- Carries a bought encoder on the back of a servo motor and centres it on the motor's shaft. The two shafts must agree within 0.2 mm, all errors together.
- Motor: a round seat, 58 mm across and 3 mm deep. Three M3 threads lie in its floor at radius 25.5 mm, at 90°, 215° and 325°; standoffs screwed into them clamp the plate.
- Encoder: 40 mm body behind the plate, 19.97 mm pilot 2.5 mm high, three M3 threads at radius 15.5 mm, at 30°, 150° and 270°.
- The motor has a drilled mark beside the seat at 270°, where the free slots of its coupling must point. Before the plate enters, the fitter must be able to turn the encoder's coupling lugs, in front of the plate, to the same angle.
- Load: the encoder's 0.1 kg. 20,000 a year.

Concentricity decides this piece. It is turned from 6061-T6 bar, with the rim and the pilot bore cut in one chucking so that they share an axis.

The rim is 57.97 mm in the 58 mm seat and the bore 20 mm on the 19.97 mm pilot. Each fit can shift by 0.015 mm, so the two take 0.03 mm of the 0.2 mm allowed.

It is 3 mm thick, flush with the motor's face, and the encoder's 2.5 mm pilot doesn't come through. With 0.1 kg to carry, stiffness is no concern.

Six plain holes of 3.4 mm pass the M3 screws and studs, so the rim and pilot do the locating. The studs' uneven angles keep the plate from going in rotated, but not from going in turned over. A drilled dimple in the front face, at radius 22 mm and 270°, shows where to point the encoder's lugs; the encoder must be screwed to the other face. Chamfers of 0.3 mm ease the plate into its seat.

The part in CadQuery (millimetres):

```python
"""Encoder plate."""

from math import cos, radians, sin, tan
import cadquery as cq

EDGE = 0.3
CLEARANCE = {3: 3.4, 4: 4.5, 5: 5.5, 6: 6.6}
MARK_D, MARK_R = 3, (22, 32)  # radius of the mark on this plate and of the one on the motor, beside the seat: the encoder's lugs and their slots point at them
ENCODER_PILOT = 20
ENCODER_SCREW_R = 15.5
MOUNT_D, MOUNT_T = 58, 3
STANDOFF_R = 25.5
STANDOFF_ANGLES = (90, 215, 325)


def polar(r, angle):
    return r * cos(radians(angle)), r * sin(radians(angle))


def lean(height, angle):
    return height * tan(radians(angle))


STANDOFFS = [polar(STANDOFF_R, a) for a in STANDOFF_ANGLES]
ENCODER_SCREWS = [polar(ENCODER_SCREW_R, 30 + 120 * k) for k in range(3)]


def drill_tip(d):
    """A drill's point, from z = 0 down."""
    depth = lean(d / 2, 20)
    return cq.Workplane(obj=cq.Solid.makeCone(0, d / 2, depth, pnt=cq.Vector(0, 0, -depth)))


plate = (
    cq.Workplane("XY")
    .circle(MOUNT_D / 2 - 0.015)
    .circle(ENCODER_PILOT / 2)
    .extrude(MOUNT_T)
    .edges("%CIRCLE")
    .chamfer(EDGE)
    .faces(">Z")
    .workplane(origin=(0, 0, MOUNT_T))
    .pushPoints(STANDOFFS + ENCODER_SCREWS)
    .hole(CLEARANCE[3])
    .cut(drill_tip(MARK_D).translate((0, -MARK_R[0], MOUNT_T)))
)

result = plate
```
